The hatch of a submarine's spherical steel hull (outside radius 700 mm) swings on a level pin between two brackets. They also carry the hatch's stop and take two legs of the lifting bridle.

Positions from the sphere's centre, forward / up, in mm:
- hinge pin, 25 diameter: 400 / 700;
- stop bar, 25 diameter, welded in: 470.5 / 630;
- spring plunger, M20 × 1.5 thread, which bolts the open hatch: 415.5 / 758;
- bridle shackle, 20 mm pin: 476 / 705.

Room: the hatch's own lug ends 206 from the centreline, and the hinge pin ends at 219.

Loads: 11.3 kN upward from each bridle leg, swell included; 3.6 kN on the stop bar from the hatch spring.

The pin must turn freely although the hull moves in welding. Salt water and spray. Two a year.

All four jobs lie in one upright plane, so one flat plate does them without folds or added bosses. It is 12 mm S355, cut by laser and welded to the hull. That fills the room between lug and pin end but for 1 mm, which keeps the lug from rubbing.

The foot follows the sphere for about 180 mm. It is cut to the larger circle at the plate's inner face; at the outer face the hull falls away by 4 mm, which opens a groove for the weld.

The shackle's hole is 22 mm, and the pin presses with 11,300 / (20 × 12) = 47 MPa. At least 19 mm of plate remains between this hole and the edge.

The pin's hole is reamed after welding, in line with the hatch's lugs and with the hatch clamped on its seat. Welding distortion then can't bind the hinge. The plunger's thread is cut in the same set-up.

CAD program (CadQuery, mm):

```python
"""Hinge bracket."""

import math
import cadquery as cq

ROOT_GAP = 0.2  # between pieces that are welded
HULL_R = 700
HINGE_Y = -400
HINGE_Z = 700
HINGE_X = 200
HINGE_PIN_D = 25
HINGE_T = 12
CATCH_R = 60
CATCH_ANGLE = 105
CATCH_THREAD = 20
BRIDLE_Y, BRIDLE_Z, BRIDLE_HOLE = -476, 705, 22  # for the two forward legs of the lifting bridle
STOP_Y, STOP_Z, STOP_D = -470.5, 630, 25


def polar(r, degrees):
    return cq.Vector(r * math.cos(math.radians(degrees)), r * math.sin(math.radians(degrees)))


def make_hinge_bracket():
    """Drawn about the sphere's centre, x aft and y up. The pin's hole is reamed in line with the lugs', with the hatch clamped on its seat."""
    front, top = BRIDLE_Y - 30, HINGE_Z + CATCH_R + 25
    hull = cq.Workplane("XY").circle(math.sqrt(HULL_R ** 2 - (HINGE_X + HINGE_T / 2 + 1) ** 2) + ROOT_GAP).extrude(HINGE_T, both=True)
    catch = cq.Vector(HINGE_Y, HINGE_Z) + polar(CATCH_R, CATCH_ANGLE)
    return (
        cq.Workplane("XY")
        .polyline([(STOP_Y - 25, 400), (HINGE_Y + 45, 500), (HINGE_Y + 30, HINGE_Z + 30), (HINGE_Y + 8, top), (HINGE_Y - 40, top), (front, BRIDLE_Z + 15), (front, STOP_Z)])
        .close()
        .extrude(HINGE_T / 2, both=True)
        .cut(hull)
        .faces(">Z")
        .workplane(origin=(0, 0, 0))
        .pushPoints([(HINGE_Y, HINGE_Z)])
        .hole(HINGE_PIN_D)
        .pushPoints([(STOP_Y, STOP_Z)])
        .hole(STOP_D + 2 * ROOT_GAP)
        .pushPoints([(catch.x, catch.y)])
        .hole(CATCH_THREAD)
        .pushPoints([(BRIDLE_Y, BRIDLE_Z)])
        .hole(BRIDLE_HOLE)
    )


result = make_hinge_bracket()
```
